This is the fixed panel in the middle of a machine's hood: it holds a window and a row of track lamps. Datum: its front face, lower edge and middle.

Side uprights stand 934 mm apart, with grooves 6 deep and 2.6 wide; the panel is glued into them, and nothing else holds it. The panel above ends at 248 mm and lies in front; yours must pass behind it, up to 270 mm at most. The hood's outer face is 10 mm ahead. A shutter slides 13 mm behind, and its handle strikes your lower edge from below with 60 N.

The window's opening is 825 x 137 mm with round ends, centred 173 mm up; a 3 mm pane goes behind. Thirty lamps at 22.5 mm pitch shine through, 23 mm up. Their two boards, centred at ±168.75, have fixing holes at -146.25, 11.25 and 146.25 from their own middles, and no screw head may show. 100 a year.

A wide, light panel with many openings suits laser-cut sheet: 2 mm 5052, which folds well, powder coated. It is 945 mm wide, so each edge enters its groove by 5.5 mm, and 256 mm high, which gives an 8 mm lap behind the upper panel.

The lower edge takes the handle's blows and has no frame under it. I fold it forward into a 12 mm lip that ends flush with the hood's outer face. The lip stiffens the edge and meets the handle with a smooth face instead of a cut edge. The handle's top is rounded in front, so the two touch over only 2 mm of depth, but along 744 mm; 60 N press there with just 0.04 N/mm². The lip ends 1 mm short of each upright.

Each lamp has a 7 mm hole. The boards hang on six clinched studs, which leave no head in front. Their 3 mm holes are reamed in a jig, and each lies midway between two lamps. The window's rounded ends leave no corner to crack or to collect dirt.

The part in CadQuery (millimetres):

```python
"""Middle panel."""

import math
import cadquery as cq

SIDES = (-1, 1)
HOOD_X = 492
HOOD_T = 2
STILE_W = 25
STILE_X = HOOD_X - STILE_W
WINDOW = (825, 137)
WINDOW_Z = (1436, 1281)
MID_LOW = 1108
MID_HIGH = 1364
MID_LIP = 12
LIGHT_Z = 1131
LIGHT_STUDS = (-146.25, 11.25, 146.25)
STUD_HOLE = 3
TRACKS, TRACK = 30, 22.5
TRACK_X = [(k - (TRACKS - 1) / 2) * TRACK for k in range(TRACKS)]


def flange(width, t, height):
    """A right-angle flange at a radius of one thickness, along the panel's lower edge. height: over the sheet's outer face."""
    c = math.sqrt(0.5)
    y, z = -t, 2 * t  # the centre of the bend
    return (
        cq.Workplane("YZ")
        .moveTo(t, z)
        .threePointArc((y + 2 * t * c, z - 2 * t * c), (y, 0))
        .lineTo(t - height, 0)
        .lineTo(t - height, t)
        .lineTo(y, t)
        .threePointArc((y + t * c, z - t * c), (0, z))
        .close()
        .extrude(width / 2, both=True)
    )


LIGHT_BOARD_X = [s * TRACKS * TRACK / 4 for s in SIDES]


def make_middle_panel():
    side = [(STILE_X - 1, 2 * HOOD_T), (STILE_X - 1, 3 * HOOD_T), (STILE_X + 5.5, 3 * HOOD_T), (STILE_X + 5.5, MID_HIGH - MID_LOW)]
    panel = (
        cq.Workplane("XZ")
        .polyline(side + [(-x, z) for x, z in reversed(side)])
        .close()
        .extrude(-HOOD_T)
        .edges("|Y")
        .edges(">Z")
        .fillet(2)
        .union(flange(2 * (STILE_X - 1), HOOD_T, MID_LIP))
    )
    return (
        panel.copyWorkplane(cq.Workplane("XZ"))
        .center(0, WINDOW_Z[1] - MID_LOW)
        .slot2D(*WINDOW)
        .cutBlind(-HOOD_T)
        .copyWorkplane(cq.Workplane("XZ"))
        .pushPoints([(x, LIGHT_Z - MID_LOW) for x in TRACK_X])
        .circle(7 / 2)
        .cutBlind(-HOOD_T)
        .copyWorkplane(cq.Workplane("XZ"))
        .pushPoints([(middle + x, LIGHT_Z - MID_LOW) for middle in LIGHT_BOARD_X for x in LIGHT_STUDS])
        .circle(STUD_HOLE / 2)
        .cutBlind(-HOOD_T)
    )


result = make_middle_panel()
```
